- In a walking robot, this piece ties the right hip and knee servos together, steadies the thigh's outer end and takes the leg spring's thrust.
- Datum: hip axis; x rearward, z up, y outward from the robot's middle.
- Servo flanges: outer faces at y = 40. M2.5 threads at (x, z) = (18, −17.3), (40, ±17.3), (−3.2, 25) and (36.8, 31.5). The hip servo's cover stands 3.5 mm proud over x = −13 to 41.8, z = ±14.3, and its 28 mm horn turns about the hip axis; the knee servo's cover stands 3.3 mm proud over x = −10.4 to 32.8, from z = 28.4 up.
- Thigh: turns about the hip axis between y = 46 and 72, with a hub of 15 mm radius. Its 3 mm pin needs a flanged bush, 4.5 mm outside, beyond y = 72.
- Spring guide: 10 mm rod along x at y = 59, z = 0, in two bushes 12 mm outside and 10 long overall, with flanges 18 mm across and 1 thick. The spring, 16.5 mm outside, starts at x = 64 and pushes forward with up to 65 N. The rod and its 16 mm clip need free room from x = 5 to 29.
- Knee cord: 1 mm, comes off the rear of a drum of 11 mm radius at (1, 40), y = 54, and must pass close behind the hip pin. It pulls up to 217 N.
- Two a year.

Three jobs meet here, so the bracket is one ABS print with three zones. I print it with the frame toward the bed, which lays the layers along the spring's thrust. The bush seats are reamed.

- **Frame:** 4 mm thick on the servo flanges, with a 2.4 mm lip round their front corners to locate it. All five screws face outward for a straight driver.
- **Yoke:** it arches over the thigh with 0.5 mm above the hub. Its 3.6 mm outer wall holds the hip pin's bush.
- **Barrel:** 19 mm outside and 33 mm long, so the guide's two bushes sit at its ends, as far apart as it allows. The wall is 3.5 mm. Two gussets tie it to the frame against a knock on the spring.

The knee cord drops through a slot in the yoke's bridge. At 217 N it would cut into ABS, so a 3 mm steel pin crosses the slot and turns it toward the hip axis.

The model, in FreeCAD:

```python
"""Hip bracket right."""

import math

import FreeCAD as App
import Part
from FreeCAD import Vector

LEG_Y = 59
PIN_PRESS = 2.97
BUSH_SEAT = 4.47
SLEEVE_SEAT = 11.97
LEAD_IN, EDGE, GAP = 0.3, 0.8, 0.3
CLEAR = {2: 2.3, 2.5: 2.8, 3: 3.4, 4: 4.5}
FORK_OUT = 13
HUB_R = 15
MX64 = dict(front=-13, back=48.1, width=40.2, body=30, body_back=43, span=34, flange=3.5, cover=3.5, corner=6,
            holes=[(x, z) for x in (-4, 18, 40) for z in (-17.3, 17.3)] + [(45.3, -11), (45.3, 11)],
            socket=27, horn=28, horn_t=3, circle=22, screw=2.5, pitch=0.45)
MX28 = dict(front=-11.4, back=39.2, width=35.6, body=24.6, body_back=33, span=29, flange=3, cover=3.3, corner=5,
            holes=[(x, z) for x in (-4.2, 12.8, 29.8) for z in (-15, 15)] + [(35.8, -8.5), (35.8, 8.5)],
            socket=21.5, horn=22, horn_t=2.4, circle=16, screw=2, pitch=0.4)
HORN_FACE = 6
SERVO_Y = LEG_Y - FORK_OUT - HORN_FACE              # the outer flanges of all four servos
KNEE_AXIS = (1, 40)
FRAME_T, FRAME_LIP = 4, 2.4
FRAME = ((-19, -20.5), (49, -20.5), (49, 12), (46, 20), (39.6, 31), (34.5, 28), (-10, 28), (-19, 18))
WINDOW = (-14.5, 43, 14.7)      # front, back, half height
YOKE_IN, YOKE_OUT = LEG_Y + FORK_OUT + 1.4, LEG_Y + FORK_OUT + 5
YOKE = ((-7.5, -7.8), (35.5, -7.8), (35.5, 7), (11, 7), (11, 21), (-7.5, 21))
BARREL_D, BARREL_FROM, BARREL_TO, BLEND = 19, 30, 63, 2.5
GUSSET_T, GUSSET_H, GUSSET_Z = 4, 7, (-18, 16)      # between frame and barrel, against a knock on the spring
BRIDGE_LOW, BRIDGE_EYE, BRIDGE_EYE_Y = HUB_R + 0.5, (8, 3.6), LEG_Y - 3.5
BRIDGE_PIN = (4.5, 18.2)        # across the eye: it keeps the knee cord off the plastic and near the hip axis
BRACKET_SCREWS = ((18, -17.3), (40, -17.3), (40, 17.3), (-3.2, 25), (36.8, 31.5))     # all heads outward, for a straight driver
BRIDGE_PIN_L = 20
BRACKET_BORES = [((0, 0), BUSH_SEAT, YOKE_IN, YOKE_OUT)]


def span(x0, x1, y0, y1):
    """Corners of a rectangle."""
    return ((x0, y0), (x1, y0), (x1, y1), (x0, y1))


def profile(points, radii={}):
    """A flat face through the points; radii gives the rounding of a corner by its number."""
    corners = []
    for k, p in enumerate(points):
        r = radii.get(k, 0)
        if not r:
            corners.append((p, None, p))
            continue
        before = (points[k - 1] - p).normalize()
        after = (points[(k + 1) % len(points)] - p).normalize()
        half = before.getAngle(after) / 2
        run = r / math.tan(half)
        middle = p + (before + after).normalize() * (r / math.sin(half) - r)
        corners.append((p + before * run, middle, p + after * run))
    edges = []
    for k, (start, middle, end) in enumerate(corners):
        edges.append(Part.LineSegment(corners[k - 1][2], start).toShape())
        if middle is not None:
            edges.append(Part.Arc(start, middle, end).toShape())
    return Part.Face(Part.Wire(edges))


def cross(spots, d, t0, t1):
    """Round holes, or posts, across a piece."""
    return [Part.makeCylinder(d / 2, t1 - t0, Vector(x, -t0, z), Vector(0, -1, 0)) for x, z in spots]


def slab(corners, t0, t1, radii={}):
    """A flat-sided block, or pocket, across a piece."""
    return profile([Vector(x, -t0, z) for x, z in corners], radii).extrude(Vector(0, t0 - t1, 0))


def seat(mouth, way, d, depth, through=True):
    """A fitted hole with a lead-in at its mouth, and at its far end too if it goes through."""
    tools = [Part.makeCylinder(d / 2, depth, mouth, way),
             Part.makeCone(d / 2 + LEAD_IN, d / 2, LEAD_IN, mouth, way)]
    if through:
        tools.append(Part.makeCone(d / 2, d / 2 + LEAD_IN, LEAD_IN, mouth + way * (depth - LEAD_IN), way))
    return tools


def seats(bores, through=True):
    tools = []
    for (x, z), d, t0, t1 in bores:
        tools += seat(Vector(x, -t0, z), Vector(0, -1, 0), d, t1 - t0, through)
    return tools


def servo_flange(size, x=0, z=0, room=0):
    """Corners of a servo's mounting flange."""
    a, b, h, c = x + size["front"] - room, x + size["back"] + room, size["width"] / 2 + room, size["corner"]
    return ((a + c, z - h), (b - c, z - h), (b, z - h + c), (b, z + h - c), (b - c, z + h), (a + c, z + h), (a, z + h - c), (a, z - h + c))


def make_hip_bracket_left():
    """A frame on both servos, a yoke over the thigh, and the barrel that the spring bears on."""
    frame_out = SERVO_Y + FRAME_T
    (front, low), (back, _), (_, top), _, (_, roof), _ = YOKE

    yoke = slab(YOKE, frame_out, YOKE_OUT, {0: 7.5, 4: 2.5, 5: 2.5})
    shoulder = profile([Vector(front, y, z) for y, z in span(-YOKE_OUT, 0, low, roof)], {3: 6, 0: EDGE})
    yoke = yoke.common(shoulder.extrude(Vector(back - front, 0, 0)))
    plan = profile([Vector(x, y, low) for x, y in span(front, back, -YOKE_OUT, 0)], {1: 3})
    yoke = yoke.common(plan.extrude(Vector(0, 0, roof - low)))
    arch = profile([Vector(front, y, z) for y, z in span(-YOKE_IN, -frame_out, low, BRIDGE_LOW)], {3: BLEND})
    yoke = yoke.cut(arch.extrude(Vector(BARREL_FROM - front, 0, 0)))

    frame = slab(FRAME, SERVO_Y - FRAME_LIP, frame_out, {0: 5, 1: 5, 2: 5, 3: 5, 5: 1.5, 6: 5, 7: 5})
    frame = frame.fuse(cross(BRACKET_SCREWS[-1:], 7, SERVO_Y - FRAME_LIP, frame_out)).removeSplitter()
    frame = frame.makeFillet(EDGE, min(frame.Faces, key=lambda f: f.CenterOfMass.y).Edges)
    frame = frame.cut(slab(span(WINDOW[0], WINDOW[1], -WINDOW[2], WINDOW[2]), 0, frame_out))
    for seat_of_servo in (servo_flange(MX64, room=GAP), servo_flange(MX28, *KNEE_AXIS, room=GAP), span(-9, 55, -25, 40)):
        frame = frame.cut(slab(seat_of_servo, 0, SERVO_Y))      # leaves a lip that locates on the servos' front corners

    block = slab(span(back, FRAME[1][0] - 1, low, top), frame_out, LEG_Y)
    gusset = profile([Vector(WINDOW[1], -frame_out, GUSSET_Z[0]), Vector(WINDOW[1], -frame_out, GUSSET_Z[1]),
                      Vector(WINDOW[1], -frame_out - GUSSET_H, top), Vector(WINDOW[1], -frame_out - GUSSET_H, low)])
    gusset = gusset.extrude(Vector(GUSSET_T, 0, 0))
    barrel = Part.makeCylinder(BARREL_D / 2, BARREL_TO - BARREL_FROM, Vector(BARREL_FROM, -LEG_Y, 0), Vector(1, 0, 0))
    barrel = barrel.makeFillet(EDGE, max(barrel.Faces, key=lambda f: f.CenterOfMass.x).Edges)

    bracket = yoke.fuse([frame, block, gusset, barrel]).removeSplitter()
    root = Part.Vertex(Vector(back, -LEG_Y - BARREL_D / 2, 0))
    bracket = bracket.makeFillet(BLEND, [min(bracket.Edges, key=lambda e: e.distToShape(root)[0])])
    bracket = bracket.cut(seat(Vector(BARREL_FROM, -LEG_Y, 0), Vector(1, 0, 0), SLEEVE_SEAT, BARREL_TO - BARREL_FROM))

    x, y, r = BRIDGE_PIN[0], -BRIDGE_EYE_Y, BRIDGE_EYE[1] / 2
    s = BRIDGE_EYE[0] / 2 - r
    eye = Part.Face(Part.Wire([
        Part.LineSegment(Vector(x - s, y - r, roof), Vector(x + s, y - r, roof)).toShape(),
        Part.Arc(Vector(x + s, y - r, roof), Vector(x + s + r, y, roof), Vector(x + s, y + r, roof)).toShape(),
        Part.LineSegment(Vector(x + s, y + r, roof), Vector(x - s, y + r, roof)).toShape(),
        Part.Arc(Vector(x - s, y + r, roof), Vector(x - s - r, y, roof), Vector(x - s, y - r, roof)).toShape(),
    ]))
    bracket = bracket.cut(eye.extrude(Vector(0, 0, BRIDGE_LOW - roof)))
    bracket = bracket.cut(seat(Vector(BRIDGE_PIN[0], -SERVO_Y, BRIDGE_PIN[1]), Vector(0, -1, 0), PIN_PRESS, BRIDGE_PIN_L + 1, through=False))
    bracket = bracket.cut(seats(BRACKET_BORES))
    return bracket.cut(cross(BRACKET_SCREWS, CLEAR[2.5], SERVO_Y, frame_out))


left = make_hip_bracket_left()

result = left.mirror(Vector(0, 0, 0), Vector(0, 1, 0))
Part.show(result)
```
